- Hidden rod that makes a prosthetic middle finger curl its tip as the knuckle bends.
- Measured from the knuckle, x forward and z to the back, finger straight: it turns on 2 mm dowels at (4.6, 3.6) and (43.0, −4.3).
- Each end runs on a bronze sleeve with a 3.6 mm press seat.
- It shares a 6 mm wide tunnel with a 3 mm tension spring, which leaves it 2.6 mm of the width.
- Close by pass a 2 mm spring anchor at (22.5, −3.3) and the middle joint's 3 mm pin at (40, 0). Both move relative to the rod as the finger bends through 90°.
- Worst load: about 300 N, pull or push, from a 30 N knock on the fingertip in a full fist.
- 120 a year; sweat may enter.

The dowels are 39.2 mm apart, which sets the length. The part is 1.5 mm thick, to stay beside the spring, and 2.8 mm wide between its eyes.

Push is the case to check for so thin a rod. It buckles at π² × 193,000 × 0.79 / 39.2² = about 980 N, three times the load. In pull, the eyes of 2.7 mm radius round 3.6 mm holes leave 2.6 mm², so 300 N gives about 115 MPa. Hard 301 strip carries that with plenty in hand and keeps the press seats tight.

The body does not run straight between the eyes' centres. It leans 0.3 mm toward the back at the knuckle end and 0.4 mm toward the palm at the other. The second adds clearance to the joint pin; the first gives back about half of what that costs at the spring anchor, where some 0.2 mm is left in mid bend. Laser cutting gives this outline at no extra cost; the two seats are reamed.

The model, in CadQuery:

```python
"""Strut 40. The origin is the centre of the knuckle end's eye, on the face toward the spring; x runs to the other eye, y toward the back of the finger."""

import math
import cadquery as cq

LEAD_IN = 0.6  # a reamed hole is sunk this much wider at its mouth
LENGTH = 40
STRUT_BASE, STRUT_TIP = (5.8, 38), (5.2, -55)
STRUT_T = 1.5
STRUT_W = 2.8
STRUT_EYE = 2.7
STRUT_BUSH = 3.6


def polar(radius, angle, about=(0, 0)):
    return about[0] + radius * math.cos(math.radians(angle)), about[1] + radius * math.sin(math.radians(angle))


def heading(a, b):
    return math.degrees(math.atan2(b[1] - a[1], b[0] - a[0]))


def strut_length(length):
    return math.dist(polar(*STRUT_BASE), polar(*STRUT_TIP, (length, 0)))


def make_strut(length):
    span = strut_length(length)
    eyes = [(0, 0), (span, 0)]
    a, b = (0, 0.3), (span, -0.4)  # leans past the spring's anchor and the middle joint's pin
    bar = (
        cq.Workplane("XY")
        .center((a[0] + b[0]) / 2, (a[1] + b[1]) / 2)
        .slot2D(math.dist(a, b) + STRUT_W, STRUT_W, heading(a, b))
        .extrude(STRUT_T)
    )
    ends = cq.Workplane("XY").pushPoints(eyes).circle(STRUT_EYE).extrude(STRUT_T)
    return (
        bar.union(ends)
        .faces(">Z")
        .workplane(origin=(0, 0, STRUT_T))
        .pushPoints(eyes)
        .cskHole(STRUT_BUSH, STRUT_BUSH + LEAD_IN, 90)
    )


result = make_strut(LENGTH)
```
